- The whole lifter hangs from this piece: the hoist's hook bears on it.
- Hook: round section 22 mm thick, inside radius 19 mm. It must stay midway between the plates and be free to rock.
- Two eye plates stand either side, their inner faces 60 mm apart as welded, give or take a little. An M20 bolt passes through both and through this piece.
- Load: 5.6 kN, from 455 kg of glass and about 120 kg of lifter.
- The hook is taken off and put back often, and rubs as it rocks.
- Dry workshop air; 150 a year.

A hook straight on the bolt would wear the bolt and wander sideways, so a spool goes over it. It is turned from 42CrMo4 bar, because the hook rubs on it for life, and zinc-plated.

The waist is 32 mm across and 4.5 mm wide. Its 16 mm radius is smaller than the hook's 19 mm, so the hook seats at the bottom and can rock. From the waist the spool flares to 44 mm toward both ends, which brings a straying hook back to the middle. Each flare is 14 mm long and stops 13.25 mm short of the spool's end. It rises 6 mm in those 14, or 23.2 degrees, and the hook's round section of 11 mm radius touches both flares when the flat between them is 2 x 11 x tan 11.6° = 4.5 mm wide. On a flat of 19 mm the hook could stand 7 mm to either side before it met a flare, and wouldn't stay midway.

The bore is 20.5 mm for the M20 bolt, leaving 5.75 mm of wall at the waist. Even if the spool carried alone over 60 mm, 5.6 kN x 60 / 4 = 84 N m gives only 31 MPa.

It is 59 mm long. The missing millimetre is for shims, picked to suit each welded gap, so that tightening the bolt doesn't bend the plates.

The model, in CadQuery:

```python
"""Lift spool."""

import cadquery as cq

CLEAR = {3: 3.2, 4: 4.5, 5: 5.5, 6: 6.6, 16: 16.5, 20: 20.5}
EYE_BOLT = 20
SPOOL_D, SPOOL_WAIST, SPOOL = 44, 32, 59  # the saddle of a 1 t hoist hook lies against both flares
SPOOL_OUTSIDE = [(SPOOL_D - 1, 0), (SPOOL_D, 0.5), (SPOOL_D, 13.25), (SPOOL_WAIST, 27.25), (SPOOL_WAIST, SPOOL - 27.25), (SPOOL_D, SPOOL - 13.25),
                 (SPOOL_D, SPOOL - 0.5), (SPOOL_D - 1, SPOOL)]

spool = (
    cq.Workplane("XZ")
    .polyline([(0, 0)] + [(d / 2, z) for d, z in SPOOL_OUTSIDE] + [(0, SPOOL)])
    .close()
    .revolve(360, (0, 0, 0), (0, 1, 0))
    .faces(">Z")
    .workplane()
    .hole(CLEAR[EYE_BOLT])
    .edges(cq.selectors.RadiusNthSelector(0))
    .chamfer(0.5)
)

result = spool
```
